A gearmotor lies along a robot finger's second link and bends the tip through a worm. It needs a holder that fixes it to the link.

Datum: the worm's axis, level with the tip's hinge; z forward, y away from the link's back, x sideways.
- The motor is 6 mm thick. A bronze cup, 6.8 mm across, surrounds its front and ends at z −7.9; a 4.6 mm tube goes on forward.
- Gripping pushes the cup forward with up to 102 N, while the grasp tightens.
- The link offers only its floor, at y −11.3, and the inner face of one side wall, at x 3.8. The wall has a 2 mm dowel hole at y −9.4, z −19 and a 2.1 mm hole for an M2 screw at z −15.
- Grasped objects press on the holder directly.
- The motor's rear must stay free for its leads.
- 600 a year.

The push comes from inside and the only anchor is a wall beside and below, so the holder is a sleeve with a keel. Both are milled from one block of 7075-T6.

The sleeve is 8.4 mm across with a 6.85 mm bore, which leaves a 0.78 mm wall. A shoulder at z −7.9 stops the cup, so the 102 N doesn't rest on adhesive. A short 6.6 mm collar stiffens that end. The sleeve stops at z −19.3, and the motor's rear sticks out behind it.

The keel is 2.8 mm thick, lies flat on the wall and stands on the floor. The push acts 9.4 mm above the dowel and tips the keel's front edge, 5.9 mm ahead of the dowel, onto the floor with 102 × 9.4 / 5.9 = 163 N. The dowel takes as much crosswise. With the whole push that is 192 N, or 34 MPa in the keel's 2 mm hole. The dowel sets the position and the screw, which has play in the wall, only clamps; it is tightened with the keel's front edge down on the floor. Two grooves, 0.6 mm wide and 0.3 mm deep, band the outside and leave 0.48 mm of wall under them.

CAD program (FreeCAD, mm):

```python
"""Second barrel."""

from math import acos, cos, degrees, radians, sin

import FreeCAD as App
import Part
from FreeCAD import Vector

EAR = 1.2  # thickness of ears and side walls
PIN = 2  # reamed holes of all pins, which are hardened, and pressed in with 0.01 to 0.02 of interference
SLIP = 0.05
CUP_FLOOR = 0.6

# Diameters of the cup round the gearhead and of the tube; from the hinge back to the gearhead's face
cup, tube, reach = 6.8, 4.6, 8.5
shoulder = CUP_FLOOR - reach
seat = cup + SLIP
throat = tube + 0.2

d, rear, front = 8.4, 19.3, 7.3
grooves = (9, 17.4)
keel = (20.9, 13.1)
wall = 5 - EAR
deep = 11.3
collar = 1

KEEL, KEEL_EDGE, KEEL_PAST = 2.8, 1.9, 2.2  # thickness of a keel, its holes' distance from the edges, and their run-out
BAND, BARREL_BEVEL, BAND_CUTTER, COLLAR = (0.6, 0.3), 0.4, 6, 1.8  # width and depth of a groove; a collar's diameter over its bore
X, Z = Vector(1, 0, 0), Vector(0, 0, 1)


def polar(r, angle):
    return Vector(r * cos(radians(angle)), r * sin(radians(angle)), 0)


def band_span(z):
    """The angles from which and to which a groove runs; beside the keel it runs out."""
    if z + BAND[0] < keel[1]:
        return 0, 360
    reach = d / 2 - BAND[1] + BAND_CUTTER / 2
    clear = degrees(acos((wall - KEEL - BAND_CUTTER / 2 - 0.2) / reach))
    return 25, 360 - clear


def groove(z):
    """The material that a groove removes, from -z - width to -z."""
    first, last = band_span(z)
    floor = d / 2 - BAND[1]
    base = Vector(0, 0, -z - BAND[0])
    if last - first == 360:
        return Part.makeCylinder(d / 2 + 1, BAND[0], base).cut(Part.makeCylinder(floor, BAND[0], base))
    middle, outside = (first + last) / 2, floor + BAND_CUTTER
    start, stop = [polar(floor + BAND_CUTTER / 2, a) for a in (first, last)]
    # the cutter's half circles close the band at both ends
    wire = Part.Wire([
        Part.Arc(polar(outside, first), polar(outside, middle), polar(outside, last)).toShape(),
        Part.Arc(polar(outside, last), stop + polar(BAND_CUTTER / 2, last + 90), polar(floor, last)).toShape(),
        Part.Arc(polar(floor, last), polar(floor, middle), polar(floor, first)).toShape(),
        Part.Arc(polar(floor, first), start + polar(BAND_CUTTER / 2, first - 90), polar(outside, first)).toShape(),
    ])
    band = Part.Face(wire).extrude(Z * BAND[0])
    return band.translated(base)


r, (wide, depth), inner = d / 2, BAND, wall - KEEL
end, top, past = (throat + COLLAR) / 2, collar - front, inner - KEEL_PAST

part = Part.makeCylinder(r, rear - front, Vector(0, 0, -rear)).multiFuse([
    Part.makeCylinder(end, collar - BARREL_BEVEL, Vector(0, 0, -front)),
    Part.makeCone(end, end - BARREL_BEVEL, BARREL_BEVEL, Vector(0, 0, top - BARREL_BEVEL)),
]).removeSplitter()
for z in grooves:
    part = part.cut(groove(z))

# the keel
part = part.multiFuse([
    Part.makeBox(KEEL, deep, rear - keel[1], Vector(inner, -deep, -rear)),
    Part.makeBox(KEEL, 2 * KEEL_EDGE, keel[0] - keel[1], Vector(inner, -deep, -keel[0])),
]).removeSplitter()

part = part.cut(Part.makeCylinder(seat / 2, rear + shoulder, Vector(0, 0, -rear)))
part = part.cut(Part.makeCylinder(throat / 2, rear, Vector(0, 0, -rear)))

# The dowel and the screw in the keel
dowel_at = Vector(past, KEEL_EDGE - deep, KEEL_EDGE - keel[0])
screw_at = Vector(past, KEEL_EDGE - deep, -KEEL_EDGE - keel[1])
part = part.cut(Part.makeCylinder(PIN / 2, wall - past, dowel_at, X))
part = part.cut(Part.makeCylinder(2 / 2, wall - past, screw_at, X))

result = part.removeSplitter()
Part.show(result)
```
